On a small quadcopter this part holds the battery's panel socket upright behind the pack, so that the plug pulls upward, away from the propellers, and it also keeps the pack's loose balance plug (13.2 mm wide, 4 mm thick plus 0.7 mm ribs, 7.5 mm long, of which the last 1 mm at the lead end is a 14.8 × 5.2 mm collar) safe in flight, either way round. With y measured rearward from the craft's centre and z from the lower deck's top, it fits between two decks 20 mm apart that end at y = 34.5, on M3 bolts at x = ±11.5, y = 24.5; the pack ends at y = 43, and the socket's 27 × 12 mm flange sits at y = 54, z = 36, with screws 20.5 mm apart, a 15.6 × 8.2 mm body and two 4.3 mm and two 2.2 mm leads below. Propeller discs of 63.5 mm radius turn about x = ±82.7, y = 82.7 at z = 1 and below, pupils push the plug with 40 N, and 200 holders are needed a year.

The socket overhangs the deck, so 40 N tries to tip the holder about the deck's edge: 40 × 20 / 9 is about 90 N, or 45 N a bolt. Two cheeks, each 7 mm thick, run from the bolts out to the flange, with a 16 mm channel between them for the socket's body and leads. The holder is 30 mm wide and passes the propeller discs by 6 mm in plan.

I print it in PETG on its back. The layers then run along the balance pocket's rear wall, which is a 1 mm tongue freed by two slits. A small pad on it, placed to miss the plug's ribs, presses the plug by 0.4 mm: 3 × 2,000 × 0.48 × 0.4 / 9.8³ gives about 1.2 N. The tongue's tip laps a slope in the cheek, which stops it after 0.7 mm if a finger pushes it in. The cheeks also have a diamond window.

The model, in CadQuery:

```python
"""Inlet holder. Two cheeks, bolted between the upper decks, hold the battery's socket upright behind the pack, so that its plug is pulled upward,
away from the blades. The leads pass between them, and a pocket at the back grips the balance plug. z = 0 is its foot"""

import cadquery as cq

SHEET = 2                       # frame, legs, decks and guard
PLAY = 0.2                      # round the socket's body and the balance plug, and in the bolt holes
M3_HOLE = 3.2
M3_WIDE = M3_HOLE + PLAY
ARM_Z = 68                                  # underside of the arms, above the floor; CONTROLLER_DECK_Z and INLET_Z also count from the floor, and the holder's foot is at 95
LOWER_POST = 25
UPPER_POST = 20
CONTROLLER_DECK_Z = ARM_Z + LOWER_POST
DECK = (65, 69)
DECK_SLOT, DECK_SLOT_AT = 23, 24.5          # slots for M3: between their ends' centres, and from the middle
XT60 = (15.6, 8.2)
INLET_FLANGE = (27, 12, 2)
INLET_HOLES = 20.5
INLET_Y, INLET_Z = 54, 131                                          # behind the pack, 35 above the blades
CHEEK, POCKET_BOSS, POCKET_LIP = 7, 7, 1.5                          # of the socket's holder
TONGUE_T, TONGUE_SLIT, TONGUE_PRESS = 1, 0.7, 0.4                   # the pocket's back wall is a leaf spring
TONGUE_LAP, TONGUE_LAND = 1.5, 0.4                                  # its tip reaches over the cheek, and ends blunt
TONGUE_PAD = (2.2, 3.8)                                             # its pad, between the balance plug's ribs
BALANCE = (7.5, 13.2, 4, 0.7)                                       # JST-XH, five ways: length, width, height, and its ribs

INLET_BOLTS = [(s * DECK_SLOT / 2, DECK_SLOT_AT) for s in (1, -1)]
INLET_SCREWS = [(s * INLET_HOLES / 2, INLET_Y) for s in (1, -1)]

top, channel = INLET_Z - CONTROLLER_DECK_Z - SHEET, XT60[0] + 2 * PLAY
nose, front, back = DECK_SLOT_AT - CHEEK / 2, INLET_Y - INLET_FLANGE[1] / 2, INLET_Y + INLET_FLANGE[1] / 2
rear, rim = back + POCKET_BOSS, top - POCKET_BOSS
wall, pocket_floor, pocket_side = rear - TONGUE_T, rim - BALANCE[0] + 1, BALANCE[1] / 2 + PLAY
lips = wall - BALANCE[2] - 1                                # room for the plug's body and its ribs
pad = lips - PLAY + BALANCE[2] - TONGUE_PRESS               # the tongue presses the plug against the lips
width = channel + 2 * CHEEK

holder = (
    cq.Workplane("YZ", origin=(-width / 2, 0, 0))
    .polyline([(nose, 0), (DECK[1] / 2, 0), (rear, rim - 10), (rear, rim), (back, top), (front, top), (front, UPPER_POST + 4),
               (front - 4, UPPER_POST), (nose, UPPER_POST)])
    .close()
    .extrude(width)
    .edges(cq.selectors.NearestToPointSelector((0, DECK[1] / 2, 0))
           + cq.selectors.NearestToPointSelector((0, front, UPPER_POST + 4)))
    .fillet(3)
)
window = (
    cq.Workplane("YZ", origin=(-width / 2, DECK[1] / 2 + 1, UPPER_POST / 2 + 1))
    .transformed(rotate=(0, 0, 45))
    .rect(9, 9)
    .extrude(width)
    .edges("|X")
    .fillet(1)
)
holder = holder.cut(window).cut(
    cq.Workplane("XY", origin=(0, XT60[1] / 2 + PLAY, 0)).box(channel, INLET_Y, top, centered=(True, False, False))
)

for floor, x, y in ((pocket_floor, pocket_side, wall), (rim, BALANCE[1] / 2 + 1.7, rear)):    # the plug's body, and its collar
    holder = holder.cut(
        cq.Workplane("XY", origin=(0, 0, floor))
        .polyline([(0, INLET_Y), (x - POCKET_LIP, INLET_Y), (x - POCKET_LIP, lips - POCKET_LIP), (x, lips), (x, y), (0, y)])
        .mirrorY()
        .extrude(top)
    )

# Two slits free the tongue. Its tip laps a slope in the cheek, which stops it when a finger pushes it in.
tip, land = pocket_side + TONGUE_LAP, rear - TONGUE_LAND
slope = [(pocket_side, wall), (pocket_side, land - TONGUE_LAP - TONGUE_SLIT), (tip + TONGUE_SLIT + TONGUE_LAND, rear)]
under, beside = [(-pocket_side, rear), (-pocket_side, wall)], [(tip, rear), (tip, land), (tip - TONGUE_T + TONGUE_LAND, wall)]
for corners, height in ((under, TONGUE_SLIT), (beside, top)):
    holder = holder.cut(
        cq.Workplane("XY", origin=(0, 0, pocket_floor)).polyline(slope + corners).close().extrude(height)
    )

holder = holder.union(                                      # its pad, with a lead-in
    cq.Workplane("YZ", origin=(TONGUE_PAD[0], 0, 0))
    .polyline([(wall, rim), (pad, rim - 3), (pad, pocket_floor + TONGUE_SLIT), (wall, pocket_floor + TONGUE_SLIT)])
    .close()
    .extrude(TONGUE_PAD[1] - TONGUE_PAD[0])
)

holder = (
    holder.copyWorkplane(cq.Workplane("XY", origin=(0, 0, top)))
    .pushPoints(INLET_BOLTS)
    .hole(M3_WIDE)
    .pushPoints(INLET_SCREWS)
    .hole(1.8, depth=9)
)

result = holder
```
